Light enters a spectrophotometer's sample cell through one of these and leaves through another. It covers one face of a fused quartz glass frame 12.5 mm wide, 45 mm high and 10.00 mm deep; with one on each face the cell must measure 12.5 mm through. From the underside up, the frame's central channel is 3 mm wide from 3.5 to 39.5 mm, then widens evenly to 10.4 mm at the open rim, where a loose lid's plug goes in. The beam is 2 mm round, at 8.5, 15 or 20 mm, from 220 to 1,100 nm. A holder spring may press anywhere on the lower 30 mm with 10 N. The joint must hold liquid through acetone, bleach and 121 C, and nobody can polish inside once the cell is closed. We make 10,000 a year.

Thickness is settled by the cell: (12.5 - 10) / 2 = 1.25 mm. With 10 N at mid-channel, a 3 mm strip over the 3 mm span sees 6 x 7.5 / (3 x 1.25²) = 9.6 MPa, against roughly 50 MPa for sound quartz.

UV-grade quartz glass passes 220 nm and can be fused to the frame without glue. The plate is cut from 1.5 mm sheet and lapped. Its inner face is polished first, since it can't be reached later; the outer face keeps some stock and is polished after fusing.

The bevels follow the joint. The outer upright edges get 0.4 mm, running straight through the corners, and the outer edges at rim and foot get 0.2 mm. Inner edges stay sharp where they lie in the seam. The one exception is a 0.2 mm lip at the mouth, exactly 10.4 mm long: it breaks the edge the plug passes, and stops where the seams begin at the rim, so that no groove runs along them.

The model, in OpenSCAD:

```openscad
// Window. Polished plate. It lies on its inner face, with its height along y:
// the underside is at y = -22.5 and the rim at y = 22.5.

$fn = 96;

SIZE = 12.5;
HEIGHT = 45;
PATH = 10;  // light path: the depth of the frame that the side walls and the base are fused into
WINDOW_T = (SIZE - PATH) / 2;
MOUTH = 10.4;  // square at the rim: across the slopes, and across the windows' lips
CORNER_BEVEL = 0.4;  // the cell's four outer upright edges, two on each window
EDGE_BEVEL = 0.2;  // round the rim and the foot, and on the windows' lips in the mouth
eps = 0.01;

module section() {
    polygon([
        [-SIZE / 2, 0],
        [SIZE / 2, 0],
        [SIZE / 2, WINDOW_T - CORNER_BEVEL],
        [SIZE / 2 - CORNER_BEVEL, WINDOW_T],
        [-SIZE / 2 + CORNER_BEVEL, WINDOW_T],
        [-SIZE / 2, WINDOW_T - CORNER_BEVEL]
    ]);
}

module plate() {
    hull() {
        // the corner bevels run straight through
        rotate([90, 0, 0])
            linear_extrude(HEIGHT - 2 * EDGE_BEVEL, center = true)
                section();
        // end faces, inside their bevels; edges that lie in a seam stay sharp
        translate([-SIZE / 2 + EDGE_BEVEL, -HEIGHT / 2, 0])
            cube([SIZE - 2 * EDGE_BEVEL, HEIGHT, WINDOW_T - EDGE_BEVEL]);
    }
}

module window() {
    difference() {
        plate();
        // the lip, between the two seams
        translate([0, HEIGHT / 2, 0])
            rotate([90, 0, 90])
                linear_extrude(MOUTH, center = true)
                    polygon([
                        [-EDGE_BEVEL - eps, -eps],
                        [eps, -eps],
                        [eps, EDGE_BEVEL + eps]
                    ]);
    }
}

window();
```
